Under each stack of ballast slabs in a free-standing lifting machine lies a loose seat that should itself add at least 65 kg; 300 are needed a year. It drops into a bay 650 mm long and 270 mm wide and rests on ledges 50 mm below the top of the frame. The slabs must lie on it at least 5 mm clear of the frame, up to four of them, about 95 kg each. Two M16 tie bolts pass through on the bay's long centreline, 296 mm either side of the middle. On one long side, two valves 30 mm wide stand 26 mm into the bay, 165 mm either side of the middle. It has to be lifted in and out by crane.

Mass for little money is the aim, and nothing here is highly stressed, so this is a block of S235 plate. Flame cutting suits its thickness, and the edges need no accuracy.

At 60 mm thick it stands 10 mm above the frame, so the slabs bear on it and not on the rails. The outline is 634 × 260 mm, which leaves 8 mm at each end and 5 mm along each side for lowering it in. It weighs about 75 kg.

Two notches, 60 mm wide and 35 mm deep, clear the valves; with the 5 mm gap they leave 14 mm behind each one. The tie bolts pass through 20 mm holes, loose enough to line up with slabs and frame. A blind M16 thread, 30 mm deep in the middle of the top, takes a lifting eye. An M16 eye bolt to DIN 580 has a shank 27 mm long: in a thread of 24 mm, its collar would stand 3 mm off the plate, and it must not be lifted by like that. At 30 mm the collar seats with 3 mm to spare. The drilled hole is 36 mm deep, for which the 60 mm plate has room.

CAD program (FreeCAD, mm):

```python
"""Ballast seat. Lies loose on the bay's ledges, under a stack of slabs; notched for the valves on its +y side.

The origin is the middle of the outline, and the underside lies on z = 0, 50 mm below the top of the frame."""

import FreeCAD as App
import Part
from FreeCAD import Vector

M16 = (16, 2)  # diameter, pitch
RAIL_W, BEAM_W = 50, 70  # the frame's end rails are tube, RAIL_W wide; its side and cross rails are solid bar, BEAM_W wide
FOOT_X = 370
FOOT_Y = 560
CROSS_Y = 230
FRAME_SIDE = FOOT_X + RAIL_W / 2
CROSS_RAIL_L = 2 * (FRAME_SIDE - BEAM_W)
LEG_L = 390
LEG_TRAVEL = 170
LEG_VALVE_X = FRAME_SIDE - LEG_L + LEG_TRAVEL - 10
BAY_FROM, BAY_TO = CROSS_Y + BEAM_W / 2, FOOT_Y - RAIL_W / 2
BAY_W, BAY_L, BAY_T, BAY_Y, BAY_NOTCH = CROSS_RAIL_L - 16, BAY_TO - BAY_FROM - 10, 60, (BAY_FROM + BAY_TO) / 2, (60, 35)  # loose weights under the slabs
WEIGHT_THREAD_L = 30  # the shank of an M16 eye bolt is 27 long, and its collar must seat on the plate
SLAB_Y = 400
PANEL_PITCH = 148
TIE_X = 2 * PANEL_PITCH
TIE_HOLE_D = 20


def tap_drill(thread):
    d, pitch = thread
    return round(d - pitch + 0.01, 1)


def blind_thread(thread, depth):
    """The room of a blind tapped hole below z = 0: thread, three more pitches of drilled hole, and the drill's point."""
    d, pitch = thread
    core, floor = tap_drill(thread) / 2, -depth - 3 * pitch
    point = Part.makeCone(0, core, 0.6 * core, Vector(0, 0, floor - 0.6 * core))
    drilled = Part.makeCylinder(core, -depth - floor, Vector(0, 0, floor))
    threaded = Part.makeCylinder(d / 2, depth + 1, Vector(0, 0, -depth))
    return threaded.multiFuse([drilled, point])


seat = Part.makeBox(BAY_W, BAY_L, BAY_T, Vector(-BAY_W / 2, -BAY_L / 2, 0))
notch_w, notch_d = BAY_NOTCH
for x in (-LEG_VALVE_X, LEG_VALVE_X):
    seat = seat.cut(Part.makeBox(notch_w, notch_d, BAY_T, Vector(x - notch_w / 2, BAY_L / 2 - notch_d, 0)))
seat = seat.makeFillet(10, [e for e in seat.Edges if e.BoundBox.ZLength > BAY_T / 2])

for x in (-TIE_X, TIE_X):
    seat = seat.cut(Part.makeCylinder(TIE_HOLE_D / 2, BAY_T + 2, Vector(x, SLAB_Y - BAY_Y, -1)))

# for a lifting eye
seat = seat.cut(blind_thread(M16, WEIGHT_THREAD_L).translated(Vector(0, 0, BAY_T)))

result = seat.removeSplitter()
Part.show(result)
```
